Coolant must stay out of the joint between a motor's plastic rear cap and its cast bracket; one seal per motor, 4,000 a year. From the motor's axis, the bracket's face is an octagon 173 mm across flats, cut at four corners (22.5° and every 90° on) by bolt notches 17 mm wide that reach in to 77.5 mm radius. At those corners the cap presses from 75 mm radius outward. Its rim is 172 mm across flats. At the other four corners, 86 mm out, round feet of 10 mm stand on the bracket under the cap's screws and fix the gap at 1.0 mm. A bearing holder of 146 mm diameter rises through the middle.

A moulded rim is not perfectly flat and has only four screws, so the seal must be soft. I choose closed-cell nitrile sponge, which resists oil and does not soak up coolant. At 1.5 mm free and 1.0 mm fitted it is squeezed by a third, and the cap's feet stop anyone from crushing it further.

A rule die cuts it in one stroke. The outside follows the cap's rim at 172 mm across flats. The 148 mm bore clears the holder by 1 mm all round and leaves material inside the bolt notches, where the clamped band is narrowest at about 2.5 mm.

Open notches 10.6 mm wide go round the feet. They also locate the gasket, and 6.7 mm of sponge remains inside each, so the screws stay outside the seal.

CAD program (build123d, mm):

```python
"""Cap gasket."""

from math import cos, radians, tan
from build123d import *

BODY_CORNER = 5
TIE_R, TIE_ANGLE, ROD_ANGLE = 86, 22.5, 67.5  # the cap's feet stand at this radius; the bracket's bolt notches (TIE_ANGLE) and the feet (ROD_ANGLE) take turns in the eight corners
SPONGE_T = 1.5
SPONGE_BORE = 148
RIM_AF = 172
CAP_BOSS_D = 10


def slope(length, angle):
    return length * tan(radians(angle))


def outline(points, plane=Plane.XY):
    """A polygon; a third number at a corner is its radius."""
    with BuildSketch(plane) as sketch:
        corners = [p[:2] for p in points]
        if sum(a[0] * b[1] - a[1] * b[0] for a, b in zip(corners, corners[1:] + corners[:1])) < 0:
            corners.reverse()
        Polygon(*corners, align=None)
        for x, y, r in (p for p in points if len(p) == 3):
            fillet(sketch.vertices().sort_by_distance((x, y, 0))[0], r)
    return sketch.sketch


def cap_gasket_corners():
    """The rim's octagon, notched round the cap's feet."""
    tip, half = RIM_AF / 2 / cos(radians(22.5)), CAP_BOSS_D / 2 + 0.3
    side = [(tip - slope(half, 22.5), half, 0.5), (TIE_R - half, half, CAP_BOSS_D / 2)]
    quarter = [(TIE_ANGLE, (tip, 0, BODY_CORNER)), *[(ROD_ANGLE, p) for p in [(x, -y, r) for x, y, r in side] + side[::-1]]]
    return [(*tuple(Vector(x, y).rotate(Axis.Z, angle + 90 * k))[:2], r) for k in range(4) for angle, (x, y, r) in quarter]


edge = outline(cap_gasket_corners())
with BuildPart() as part:
    with BuildSketch():
        add(edge)
        Circle(SPONGE_BORE / 2, mode=Mode.SUBTRACT)
    extrude(amount=SPONGE_T)

result = part.part
```
